The bezel of a dial gauge is turned by finger to set zero, and must then stay where it is put. We need the part that gives this friction, about 0.2 N m, and keeps the bezel on its case. For service the bezel is pulled straight off.

Diameters are about the dial's axis; both grooves below have their middle 7.8 mm in front of the case's mounting face. The fixed case is 91.9 mm outside, with a groove 1.6 mm wide down to 85 mm. At the bottom of the dial a radial hole of 1.55 mm runs inward from this groove, to 36.5 mm from the axis. The bezel has a 92 mm bore with a shallow groove, 1.3 mm wide and 92.6 mm across.

The bezel turns either way without limit. Some oil mist and dust get in. Order quantity is 1,000 a year.

Friction and retention can come from one open wire ring that sits in the case's groove and presses outward into the bezel's.

The wire is 1.5 mm thick and, in place, 92.6 mm across outside. It thus stands 0.3 mm into the bezel, enough to hold it but shallow enough to slip out when pulled. To let the 92 mm bore pass, the ring closes by 0.3 mm in radius; behind it there is 2.3 mm.

One end turns inward into a 5 mm leg, which stands in the case's hole. The ring cannot creep round, so all slipping is at the bezel. The other end, after 340°, curls inward by 60° on a 2.5 mm radius, so its cut edge does not scrape the bezel.

The wire is bent wider than it sits. Free, its arc is 45° more open: 295° on a radius of 52.5 mm to the middle of the wire. The program shows it in place; bent to that shape, it would not push. We expect about 20 N of push all round: 20 × 0.2 × 46 mm = 0.18 N m, if the leg had no effect. But the ring is held at one end. Turned clockwise, the bezel drives it towards its leg and so outward; turned the other way, it draws it inward. Over 340°, with 0.2 × 5.93 rad = 1.19, this makes 0.18 × (e^1.19 − 1) / 1.19 = 0.35 N m clockwise and 0.18 × (1 − e^−1.19) / 1.19 = 0.11 N m anticlockwise, still to be tested. That is nearly twice what is asked one way, and about half the other. So the part as drawn misses the 0.2 N m, and the bezel may creep anticlockwise. Bending the wire wider does not cure this: 0.2 N m anticlockwise would mean 0.2 × e^1.19 = 0.66 N m clockwise. The ring must be held at its middle instead, by a narrow loop bent inward there in place of the leg, with the gap at the top and both ends curled in. The case's hole must then become a slot along its groove, long enough for the loop. Whichever way the bezel turns, one half of the ring then grips harder and the other less: 0.18 × (e^0.59 − e^−0.59) / 1.19 = 0.19 N m both ways, also to be tested. Spring steel keeps this push through repeated removal.

CAD program (OpenSCAD, mm):

```openscad
// Bezel spring. An open ring that presses outward into the bezel's groove. Its leg stands in the case, and its other end curls in.
// Drawn as it sits, seen from the front. The origin is on the dial's axis, in the middle of the wire: 7.8 in front of the case's mounting face. The leg is at the bottom, on -y

$fn = 96;

CASE_BOSS_D = 92;
DRAG_WIRE = 1.5;
DRAG_GROOVE = [1.3, 0.3];
DRAG_ARC = 340;
DRAG_BEND = 2.5;
DRAG_LEG = 5;
DRAG_CURL = 60;
DRAG_R = CASE_BOSS_D / 2 + DRAG_GROOVE[1] - DRAG_WIRE / 2;
DRAG_LEAN = asin(DRAG_BEND / (DRAG_R - DRAG_BEND));
DRAG_KNEE = (DRAG_BEND - DRAG_R) * cos(DRAG_LEAN);

ring_start = 270 + DRAG_LEAN;
ring_end = ring_start + DRAG_ARC;

function polar(r, a) = r * [cos(a), sin(a)];

// Stations along an arc: the point, and the angle that faces away from the arc's centre
function arc(centre, r, start, angle, fn = $fn, first = 1) =
    let (steps = ceil(fn * angle / 360))
    [for (i = [first:steps]) let (a = start + angle * i / steps) [centre + polar(r, a), a]];

module round_wire(d, path) {
    n = $fn;
    last = len(path) - 1;
    points = [
        for (s = path, j = [0:n - 1])
            let (t = 360 * j / n, p = s[0] + polar(d / 2 * cos(t), s[1]))
            [p[0], p[1], d / 2 * sin(t)]
    ];
    sides = [
        for (i = [0:last - 1], j = [0:n - 1])
            let (k = (j + 1) % n)
            [i * n + j, i * n + k, (i + 1) * n + k, (i + 1) * n + j]
    ];
    ends = [
        [for (j = [n - 1:-1:0]) j],
        [for (j = [0:n - 1]) last * n + j]
    ];
    polyhedron(points, concat(sides, ends), convexity = 4);
}

// From the leg on
way = concat(
    [[[0, DRAG_KNEE + DRAG_LEG], 180]],
    arc([DRAG_BEND, DRAG_KNEE], DRAG_BEND, 180, 90 + DRAG_LEAN, first = 0),
    arc([0, 0], DRAG_R, ring_start, DRAG_ARC, fn = 2 * $fn),
    arc(polar(DRAG_R - DRAG_BEND, ring_end), DRAG_BEND, ring_end, DRAG_CURL)
);

round_wire(DRAG_WIRE, way);
```
